Inside the dry hull of an underwater vehicle, a power board must be carried and cooled. Its heat has to reach the rear end ring, which the water cools. Allow 5 W.

Datum: the ring's inner face on the hull's axis, x into the hull, z up.

- **Ring:** 62 mm bore, M3 threads at y = ±34.5, z = 0.
- **Power board:** 68 mm wide, x = 6 to 96, underside at z = -8. It stands on 6 mm M3 posts at x = 11, 54 and 92, y = ±23. A soft thermal pad, 62 × 26 mm, fills the gap below it, centred at x = 43, y = 6.
- **Rear camera:** in the ring's bore, held from inside by M2 screws at y = ±10, z = 10.
- **Lamp board:** on M3 posts at y = ±23, z = 0, screwed in from behind.

Stay inside an 84 mm circle up to x = 5, and a 68 mm circle beyond. 300 a year.

Heat must travel from under the board to the ring, and the same metal can hold the board. I use one bent sheet of 5052-H32, 3.04 mm thick: it conducts well and bends without cracking at a 3.2 mm inside radius.

The floor is 54 mm wide and 96 mm long, with its top at z = -14, so the 6 mm posts bring the board to its height. From the pad's middle, heat runs 43 mm through 54 × 3.04 mm of metal: 0.043/(138 × 0.000164) = 1.9 K/W, or about 10 K at 5 W. The pad, the wall and the joint to the ring add to that.

The wall lies flat on the ring. It widens to 77 mm at the screws, where the hull has room, and stays at 54 mm below them. It also spans the ring's bore and so carries the camera and the lamp board's posts.

The outline is laser cut and bent once. The holes are then drilled in a jig, and the post holes tapped M3.

The model, in build123d:

```python
"""Heat sink. Here x counts from the middle of the hull, so the ring's inner face, the brief's datum, lies at x = -88."""

from build123d import *

RING_X = (88, 106)
RING_SCREW_Y = 34.5
CAMERA_SCREW = 10
SINK_T, SINK_BEND_R, SINK_FLOOR_Z, SINK_FLOOR_W, SINK_WALL_Z, SINK_WALL_W = 3.04, 3.2, -14, 54, (-6, 14), 77
POWER_X = (-82, 8)
POST_X = (-77, -34, 4)
POST_Y = 23
LED_POST_Y = 23
UPRIGHT = (Align.CENTER, Align.CENTER, Align.MIN)
X = Vector(1, 0, 0)
Z = Vector(0, 0, 1)


def patch(x, y, radius=0, mode=Mode.ADD):
    """A rectangle in a sketch; each size is a span, or a width about zero."""
    spans = [s if isinstance(s, tuple) else (-s / 2, s / 2) for s in (x, y)]
    sizes = [abs(b - a) for a, b in spans]
    with Locations(tuple(sum(s) / 2 for s in spans)):
        if radius:
            RectangleRounded(*sizes, radius, mode=mode)
        else:
            Rectangle(*sizes, mode=mode)


def hole(at, way, d, depth):
    with Locations(Plane(at, z_dir=way)):
        Cylinder(d / 2, depth, align=UPRIGHT, mode=Mode.SUBTRACT)


def corners_at(sketch, *places):
    return [sketch.vertices().sort_by_distance(tuple(p))[0] for p in places]


POSTS = [(x, y) for x in POST_X for y in (-POST_Y, POST_Y)]
SINK_WALL_HOLES = [(side * y, z, d) for y, z, d in ((RING_SCREW_Y, 0, 3.4), (LED_POST_Y, 0, 3), (CAMERA_SCREW, CAMERA_SCREW, 2.2)) for side in (-1, 1)]

wall, under = RING_X[0], SINK_FLOOR_Z - SINK_T
with BuildPart() as sink:
    with BuildSketch(Plane.XZ) as section:
        patch((-wall, POWER_X[1]), (under, SINK_FLOOR_Z))
        patch((-wall, SINK_T - wall), (under, SINK_WALL_Z[1]))
        fillet(corners_at(section, (-wall, under)), SINK_BEND_R + SINK_T)
        fillet(corners_at(section, (SINK_T - wall, SINK_FLOOR_Z)), SINK_BEND_R)
    extrude(amount=SINK_FLOOR_W / 2, both=True)
    with BuildSketch(Plane.YZ.offset(-wall)):
        patch(SINK_WALL_W, SINK_WALL_Z, 3)
    extrude(amount=SINK_T)
    for x, y in POSTS:
        hole((x, y, under), Z, 3, SINK_T)
    for y, z, d in SINK_WALL_HOLES:
        hole((-wall, y, z), X, d, SINK_T)

result = sink.part
```
